- Closes the open end of a single-acting oil cylinder. It guides the rod and stops the piston at full stroke.
- Barrel: 63 mm bore, 78 mm outside. Its mouth is threaded M68 x 1.5 inside, with 27 mm to the end of the relief.
- The piston must stop 24 mm inside the mouth.
- Rod: 35 mm. Bought split guide ring 35 x 38 x 6 and wiper 35 x 43 x 5.
- This side of the piston holds only air, which must get in and out.
- With the rod fully in, the socket on its end comes within 15.9 mm of the barrel's mouth.
- The piston can hit with 118 kN.
- Grit and salt water outside; 1,000 a year.

No oil reaches this end, so the gland has no rod seal, only a guide ring and a wiper to keep grit out. A 3 mm vent lets the air breathe. An open hole draws grit and spray round the wiper into the bore each time the rod goes in, and there they wear the piston's seal. So the vent's outer end is tapped M5, 6 mm deep, for a bought sintered bronze breather, 8 mm across flats, which stops the grit and most of the spray. At 27 mm from the axis the breather clears the rod's 40 mm socket by 2.4 mm, and its thread leaves 3 mm of steel to the wiper's groove. It goes in once the gland is tight, so that it is out of the pin spanner's way.

It is turned from C45 and zinc-plated. A flange 78 mm across seats on the barrel's mouth and puts the stop face 24 mm inside. The flange is 10 mm thick and leaves 5.9 mm to the rod's socket. Less relief and chamfer, about 20 mm of thread carries the piston's 118 kN. If half that cylinder resists, the shear is about 57 MPa.

The bore is 35.5 mm, so the rod runs on the guide ring and not on steel. The ring's groove is 38 x 6.2 mm, the wiper's 43 x 5.2 mm near the outer face. A relief under the flange lets the thread run out and the flange seat. Two 6 mm blind holes take a pin spanner.

The model, in CadQuery:

```python
"""Gland. The face that stops the piston is at z = 0. The rod side breathes through the vent and its breather."""

import cadquery as cq

CHAMFER = 1
BARREL_D = 78
GLAND_THREAD = 68
GLAND_L = 24
GLAND_FLANGE = 10
RELIEF_L = 3
RELIEF_DEPTH = 2.4
GLAND_BORE, GLAND_GROOVES = 35.5, [(38, 16, 6.2), (43, 26, 5.2)]  # guide ring, wiper
VENT_D, VENT_R, SPANNER_D, SPANNER_R = 3, 27, 6, 29
BREATHER_D, BREATHER_PITCH, BREATHER_L = 5, 0.8, 6  # M5, tapped in the vent's outer end


def drilled(d, depth):
    """The room of a blind drilled hole, from z = 0 downward."""
    return (
        cq.Workplane("XZ")
        .polyline([(0, 0), (0, -depth - 0.3 * d), (d / 2, -depth), (d / 2, 0)])
        .close()
        .revolve(360, (0, 0, 0), (0, 1, 0))
    )


top = GLAND_L + GLAND_FLANGE
body = (
    cq.Workplane("XY")
    .circle(GLAND_THREAD / 2)
    .extrude(GLAND_L - RELIEF_L)
    .faces(">Z")
    .workplane()
    .circle((GLAND_THREAD - RELIEF_DEPTH) / 2)
    .extrude(RELIEF_L)
    .faces(">Z")
    .workplane()
    .circle(BARREL_D / 2)
    .extrude(GLAND_FLANGE)
    .faces("<Z or >Z")
    .edges()
    .chamfer(CHAMFER)
    .faces(">Z")
    .workplane(origin=(0, 0, top))
    .hole(GLAND_BORE)
)

for root, start, width in GLAND_GROOVES:
    body = body.cut(cq.Workplane("XY", origin=(0, 0, start)).circle(root / 2).extrude(width))

body = body.cut(cq.Workplane("XY").center(0, -VENT_R).circle(VENT_D / 2).extrude(top))
body = body.cut(drilled(BREATHER_D - BREATHER_PITCH, BREATHER_L + 3 * BREATHER_PITCH).translate((0, -VENT_R, top)))
body = body.cut(cq.Workplane("XY", origin=(0, -VENT_R, top)).circle(BREATHER_D / 2).extrude(-BREATHER_L))

for x in (SPANNER_R, -SPANNER_R):
    body = body.cut(drilled(SPANNER_D, SPANNER_D).translate((x, 0, top)))

result = body
```
